Each load roller of a pallet truck runs on two ball bearings, and something has to keep their inner rings apart. Datum: one end face of the roller.

- The roller is 70 mm wide. Both bearings, 20 x 47 x 14 mm, sit flush with its ends, their outer rings against shoulders 14 and 56 mm from the datum.
- A fixed 20 mm axle passes through.
- The inner rings are about 28.6 mm across at their faces; seals and outer rings turn just outside that.
- Between the bearings the roller is bored to 40 mm.
- A roller carries 4 kN. In a turn, up to 2.4 kN pushes sideways from one inner ring to the other.
- Dry indoor floors, with dust.
- 600 a year.

With 14 mm taken at each end, 42 mm remain between the bearings. The spacer has exactly that length, the same as the distance between the roller's shoulders. A shorter one would let side thrust press the inner rings together through the balls.

The outside is 28 mm, just inside the inner rings' 28.6 mm, so it supports nearly their whole face and touches nothing that turns. The bore is 20.2 mm and slides over the axle by hand. Edges are chamfered 0.3 mm.

Stress doesn't call for a strong steel: 2.4 kN over 295 mm² is 8 MPa. Free-cutting 11SMnPb30 turns quickly from bar, which suits a small ring needed by the hundred, and zinc plating keeps it from rusting in indoor air.

The part in CadQuery (millimetres):

```python
"""Bearing spacer. z = 0 is its own end, 14 mm in from the roller's end face."""

import cadquery as cq

PIN_D = 20
ROLLER_W = 70
SPACER_D = 28


def sleeve(bore, outside, length, edge=0.0):
    """A plain ring from z = 0 up."""
    part = cq.Workplane("XY").circle(outside / 2).circle(bore / 2).extrude(length)
    if edge:
        part = part.edges("%CIRCLE").chamfer(edge)
    return part


BEARING_6204 = (20, 47, 14)


def make_bearing_spacer():
    return sleeve(PIN_D + 0.2, SPACER_D, ROLLER_W - 2 * BEARING_6204[2], 0.3)


result = make_bearing_spacer()
```
